Between the steel shaft and the clockwise propeller of a toy quadcopter sits the part asked for here, which must pass 8.5 mN m and the lift, and must refuse the anticlockwise propeller. Heights run from the top of the upper bush: the shaft is 1.47 mm thick up to 3.7 mm, then knurled to 1.3 mm from 3.9 mm to its end at 8.1 mm. The propeller's stem starts at 4.15 mm; its socket is 3.6 mm across at its floor at 16.9 mm and widens downward by 0.7° a side, with two opposed flats 1.4 mm from the axis over the top 6 mm. The wrong propeller has three such flats. A 1.4 x 5 mm tapping screw holds the propeller down, its head bearing 1.1 mm above the socket's floor. Owners change propellers with a small screwdriver; 400,000 a year.

The shaft ends 8.8 mm below the socket's floor, so this part lengthens it as well as driving the propeller. Acetal is tough enough to be pressed on a knurl and to hold a thread, and it moulds to size.

- **Shaft end:** a 1.44 mm guide keeps it straight, and a 1.22 mm bore grips the knurl. It is pressed on until the bore's floor meets the shaft's end. Its collar then stands 0.15 mm above the bush without measuring.
- **Propeller end:** the spigot is 3.5 mm at the top with two flats 1.35 mm from the axis, which leaves 0.05 mm of play. Its round sides reach 1.75 mm, so they can't enter a socket with three flats.
- **Screw:** a 1.1 mm pilot, 4.9 mm deep, takes a 1.4 mm tapping screw and stops well above the shaft.

The 5 mm collar ends 0.2 mm under the stem, so the propeller seats only on the spigot's top.

The model, in FreeCAD:

```python
"""Coupling A. The propeller's end is up, and the top of the upper bush lies at z = 30.5."""

import math

import FreeCAD as App
import Part
from FreeCAD import Vector

CORE_DRAFT = 0.7
SMALL_PILOT = 1.1
COVER_SCREW_L = 5
POST_Z1 = 30.5
GEAR_Z = 7.6
BUSH_BORE = 1.5
SHAFT_D = BUSH_BORE - 0.03
SHAFT_Z = GEAR_Z
SHAFT_L = 31
KNURL_L = 4.2
KNURL_BORE = 1.22
KNURL_CONE = 0.2
SHAFT_PLAY = 0.15  # between the upper bush and the collar, with the coupling home on the shaft's end
COLLAR_D, COLLAR_L, SPIGOT_D, SPIGOT_FLAT, SPIGOT_Z = 5, 3.8, 3.5, 1.35, 47.4
COLLAR_Z = POST_Z1 + SHAFT_PLAY
FLATS_A = 2
FLAT_L = 6
PROP_SEAT = 1.1  # under the screw's head


def lean(height, draft):
    return abs(height) * math.tan(math.radians(draft))


def rectangle(x0, x1, y0, y1, z):
    corners = [Vector(x0, y0, z), Vector(x1, y0, z), Vector(x1, y1, z), Vector(x0, y1, z)]
    return Part.makePolygon(corners + corners[:1])


def turned(*profile):
    """A round solid about z through the points (diameter, z) of its outside."""
    points = [Vector(0, 0, profile[0][1])]
    points += [Vector(d / 2, 0, z) for d, z in profile]
    points += [Vector(0, 0, profile[-1][1]), points[0]]
    return Part.Face(Part.makePolygon(points)).revolve(Vector(0, 0, 0), Vector(0, 0, 1), 360)


def boss(d, tip, root, draft=CORE_DRAFT):
    """A round boss or hole, d across at the height tip and wider toward the height root."""
    return turned((d, tip), (d + 2 * lean(root - tip, draft), root))


def rib(x0, x1, y0, y1, tip, root, draft=CORE_DRAFT):
    """A rib or slot of this size at the height tip, and thicker toward the height root."""
    grow = lean(root - tip, draft)
    return Part.makeLoft([
        rectangle(x0, x1, y0, y1, tip),
        rectangle(x0 - grow, x1 + grow, y0 - grow, y1 + grow, root),
    ], True, True)


def pilot(d, mouth, floor):
    """The hole of a tapping screw, with its lead-in."""
    way, taper = math.copysign(1, floor - mouth), 2 * lean(floor - mouth, CORE_DRAFT)
    return turned((d + 0.5, mouth), (d + 0.05, mouth + 0.3 * way), (d + 0.05 - taper, floor))


def spigot(flats, low, high):
    """The coupling's spigot with its driving flats."""
    solid = boss(SPIGOT_D, high, low)
    flat = rib(SPIGOT_FLAT, SPIGOT_D, -SPIGOT_D, SPIGOT_D, high, high - FLAT_L - 0.3, -CORE_DRAFT)
    for k in range(flats):
        solid = solid.cut(flat.rotated(Vector(0, 0, 0), Vector(0, 0, 1), k * 360 / flats))
    return solid


def coupling(flats):
    """Pressed on the shaft until the floor of its bore meets the shaft's end; its collar shows under the propeller's stem."""
    top, end, guide = COLLAR_Z + COLLAR_L, SHAFT_Z + SHAFT_L, SHAFT_D - 0.03
    collar = turned((COLLAR_D - 1.6, COLLAR_Z), (COLLAR_D - 0.1, COLLAR_Z + 0.4), (COLLAR_D, top))
    solid = collar.fuse(spigot(flats, top, SPIGOT_Z)).removeSplitter()
    solid = solid.cut(turned((guide + 0.4, COLLAR_Z), (guide, COLLAR_Z + 0.3), (guide, end - KNURL_L - KNURL_CONE), (KNURL_BORE, end - KNURL_L), (KNURL_BORE, end)))
    return solid.cut(pilot(SMALL_PILOT, SPIGOT_Z, SPIGOT_Z + PROP_SEAT - COVER_SCREW_L - 1))


result = coupling(FLATS_A)
Part.show(result)
```
